- Anchors the fixed end of a cable chain that follows a lift.
- Datum: the chain's flat back (x = 0) and the deck it stands on (z = 0), y from the chain's middle.
- Chain end: 42 mm wide, with two M4 inserts in its back at y ±10, z 40.
- Deck: two M5 studs at x 22, y ±10, with lock nuts set from above.
- Free room behind the chain: 80 mm.
- Load: the chain and its cable, well under 1 kg, and a light tug each time the lift moves.
- Indoors, humid.
- 20 a year.

The chain's end stands upright and the studs stand in the deck, so an angle joins them with one bend. I cut it by laser from 2.66 mm S235, fold it and zinc plate it. The load is too small to ask for ribs.

The upright is as wide as the chain, 42 mm, and 50 mm high, which leaves 10 mm above the M4 holes. Its front face lies flat on the chain's back. The foot points away from the chain, where there is room for a spanner, and runs 12 mm past the studs. Holes are 4.5 and 5.5 mm. The 4.5 mm holes give the play that lets the chain be set upright before its M4 screws are tightened; the 5.5 mm holes let the foot be shifted and turned on the deck before the nuts are.

The part in CadQuery (millimetres):

```python
"""Chain foot."""

import cadquery as cq

BODY_T = 2.66
CLEAR = {2: 2.4, 2.5: 2.9, 3: 3.4, 4: 4.5, 5: 5.5, 6: 6.6, 8: 9, 10: 11}
DECK_Z = 380
CHAIN = (22, 42)
CHAIN_PITCH = 30
CHAIN_RUNS = (19, 5)
CHAIN_TOP = 975
CHAIN_BOLT_Y = 10
CHAIN_BOLT_Z = [CHAIN_TOP - CHAIN_PITCH * (links - 0.5) for links in CHAIN_RUNS]
CHAIN_FOOT = ((-10, 10), CHAIN_BOLT_Z[0] - DECK_Z)  # screws across, height of the chain's screws


def both(half, middle=0):
    return middle - half, middle + half


CHAIN_BOLT_X = 22  # from the chain's back (x = 0) to the deck's studs


def chain_bracket(bolts, height):
    t, foot, half = BODY_T, CHAIN_BOLT_X + 12, CHAIN[1] / 2
    top = height + 10
    bracket = (
        cq.Workplane("XZ")
        .polyline([(0, 0), (foot, 0), (foot, t), (t, t), (t, top), (0, top)])
        .close()
        .extrude(half, both=True)
        .edges(cq.selectors.NearestToPointSelector((0, 0, 0)))
        .fillet(2 * t)
        .edges(cq.selectors.NearestToPointSelector((t, 0, t)))
        .fillet(t)
    )
    deck_holes = (
        cq.Workplane("XY")
        .pushPoints([(CHAIN_BOLT_X, y) for y in bolts])
        .circle(CLEAR[5] / 2)
        .extrude(t)
    )
    chain_holes = (
        cq.Workplane("YZ")
        .pushPoints([(y, height) for y in both(CHAIN_BOLT_Y)])
        .circle(CLEAR[4] / 2)
        .extrude(t)
    )
    return bracket.cut(deck_holes).cut(chain_holes)


result = chain_bracket(*CHAIN_FOOT)
```
